The left skirt of a small outdoor vehicle has an opening for the front wheel. Behind its thin edge one looks into a gap of 18.5 mm, up to the frame's side plate. A part is needed that closes most of this gap and stiffens the edge.

- The opening, with x from the axle and height from the floor: (-217, 214), (-128, 368), (119, 368), (194, 222), with upper corners of 90 mm radius. Bent feet on the skirt begin at its two lower ends.
- The part joins the steel skirt's inner face for good and is painted with it.
- Tyre: 350 mm across and 78 mm wide, its middle 37.5 mm inboard of that face. The axle is 175 mm up and rises 25 mm over bumps; the wheel steers up to 30° about an upright axis 63 mm inboard of its middle. The tyre must not touch.
- Stones, salt and water; 200 a year.

I use a strip of the skirt's own kind, 1.5 mm DC01, laser cut, rolled at two corners and welded on edge behind the opening. It lies above the opening's line, so nothing shows below the skirt's edge. At 14.5 mm wide it fills most of the 18.5 mm gap and leaves 4 mm to the side plate. Both ends start 2 mm above the skirt's bent feet, clear of the bends.

The tyre decides the one odd feature. At full bump its crown reaches 375 mm, which is above the strip's 368 mm. The tyre's shoulder is lower, but it leaves the strip's inner edge no room. So over the axle the strip is cut back to a 4 mm neck for a length of 104 mm. There the tyre stays clear at any steering angle, and the neck still ties the two halves together for rolling and welding.

CAD program (FreeCAD, mm):

```python
"""Left front liner. x runs forward, with the axle at x = 245; y is the height from the floor, and z runs inboard from the skirt's inner face."""

import math
import FreeCAD as App
import Part
from FreeCAD import Vector

WHEELBASE = 500
REAR_X = -255
FRONT_X = REAR_X + WHEELBASE
SKIN = 1.5
SKIRT_FOOT = (493, 222)
MID_FOOT_Z = 214
ARCH_Z, ARCH_R, LINER_W = 368, 90, 14.5
LINER_NECK, LINER_RELIEF = 4, 104  # over the tyre the return is cut back for full bump
FRONT_ARCH = [(28, MID_FOOT_Z), (117, ARCH_Z, ARCH_R), (364, ARCH_Z, ARCH_R), (439, SKIRT_FOOT[1])]
UP = (0, 0, 1)


def outline(corners):
    """A closed outline through corners (x, y), or (x, y, radius) where they are rounded."""
    points, turns = [Vector(*c[:2]) for c in corners], []
    for k, here in enumerate(points):
        radius = corners[k][2] if len(corners[k]) > 2 else 0
        if not radius:
            turns.append([here])
            continue
        back = (points[k - 1] - here).normalize()
        on = (points[(k + 1) % len(points)] - here).normalize()
        half = back.getAngle(on) / 2
        run = radius / math.tan(half)
        middle = here + (back + on).normalize() * (radius / math.sin(half) - radius)
        turns.append([here + back * run, middle, here + on * run])
    edges = []
    for turn, following in zip(turns, turns[1:] + turns[:1]):
        if len(turn) == 3:
            edges.append(Part.Arc(*turn).toShape())
        if (following[0] - turn[-1]).Length > 1e-6:
            edges.append(Part.LineSegment(turn[-1], following[0]).toShape())
    return Part.Face(Part.Wire(edges))


def shifted(path, by):
    """The corners of an open path moved sideways to its right, their radii kept concentric."""
    points, out = [Vector(*c[:2]) for c in path], []
    ways = [(b - a).normalize() for a, b in zip(points, points[1:])]
    for corner, here, before, after in zip(path, points, ways[:1] + ways, ways + ways[-1:]):
        there = here + (before + after).cross(Vector(*UP)) * (by / (1 + before.dot(after)))
        radius = corner[2] + by * math.copysign(1, before.cross(after).z) if len(corner) > 2 else 0
        out.append((there.x, there.y, max(radius, 0)))
    return out


def section(path, thickness):
    """The corners of bent sheet that lies to the right of path."""
    return list(path) + shifted(path, thickness)[::-1]


arch = FRONT_ARCH
axle = FRONT_X
side = 1

ends = [Vector(*a) + (Vector(*b[:2]) - Vector(*a)).normalize() * 2 for a, b in ((arch[0], arch[1]), (arch[3], arch[2]))]
profile = outline(section([(ends[1].x, ends[1].y), arch[2], arch[1], (ends[0].x, ends[0].y)], SKIN))
liner = profile.extrude(Vector(0, 0, LINER_W))

relief = Part.makeBox(
    LINER_RELIEF, 4 * SKIN, 2 * LINER_W,
    Vector(axle - LINER_RELIEF / 2, ARCH_Z - 2 * SKIN, LINER_W / 2 + side * (LINER_NECK + LINER_W / 2) - LINER_W),
)
relief = relief.makeFillet(3, [e for e in relief.Edges if abs(e.Length - 4 * SKIN) < 1e-6])

result = liner.cut(relief)
Part.show(result)
```
